Steel tie plates run up the front and rear of each limb of a transformer core and join the upper and lower clamps. This part keeps a tie plate off the core sheets. The core may be earthed at one point only, and the tie plates are earthed through the clamps.

- Tie plate: 40 wide, 755 long, 6 thick, centred on the limb. Its back is flat, with nothing standing out.
- Core: the limb's outer packet is 50 wide. At both ends the plate also crosses the yokes, whose faces run on to the sides.
- Depth: the clamps' backs stand 8 mm outside the core's face, and the tie plate lies against them.
- Room: 65 mm between the neighbouring insulating boards on the yokes.
- Voltage: 9.6 V a turn in the core.
- Heat: room up to 40 °C; the winding round the limb rises by up to 100 K.
- Quantity: 1800 a year, six per transformer.

If a tie plate touched the sheets, it would earth the core a second time and close a loop for current. So a continuous insulating layer has to lie under the whole plate. I saw it from G11, a glass-epoxy for about 155 °C. The winding round it can reach 140 °C (40 + 100), so about 15 K are left. The commoner G10 is usually rated for only about 130 °C: 10 K too little. The strip's life at that heat is still to be tested.

It is 2 mm thick, which is what the 6 mm tie plate leaves of the 8 mm between core and clamp.

At 60 mm wide it stands 10 mm out on each side of the plate. Where the plate crosses a yoke, the path from steel to steel is therefore 10 mm across the strip and 2 mm down its edge. It still has 2.5 mm to spare beside each board. The length is 765 mm, 5 mm beyond the plate at each end.

The plate's back is flat, so the strip needs no holes and is finished after sawing.

The model, in FreeCAD:

```python
"""Tie strip, sawn from G11: the winding round it can reach 140 C."""

import FreeCAD as App
import Part
from FreeCAD import Vector

WINDOW_H = 540
CORE_STEPS = [(145, 74), (135, 87), (125, 96), (110, 106), (95, 113), (75, 120), (50, 126)]  # sheet width, half depth of the stack
CORE_W = CORE_STEPS[0][0]
YOKE_SPAN = WINDOW_H + CORE_W
STRIP_W = 60
TIE_L = YOKE_SPAN + 70
STRIP_T, STRIP_L = 2, TIE_L + 10

result = Part.makeBox(STRIP_W, STRIP_L, STRIP_T, Vector(-STRIP_W / 2, -STRIP_L / 2, 0))
Part.show(result)
```
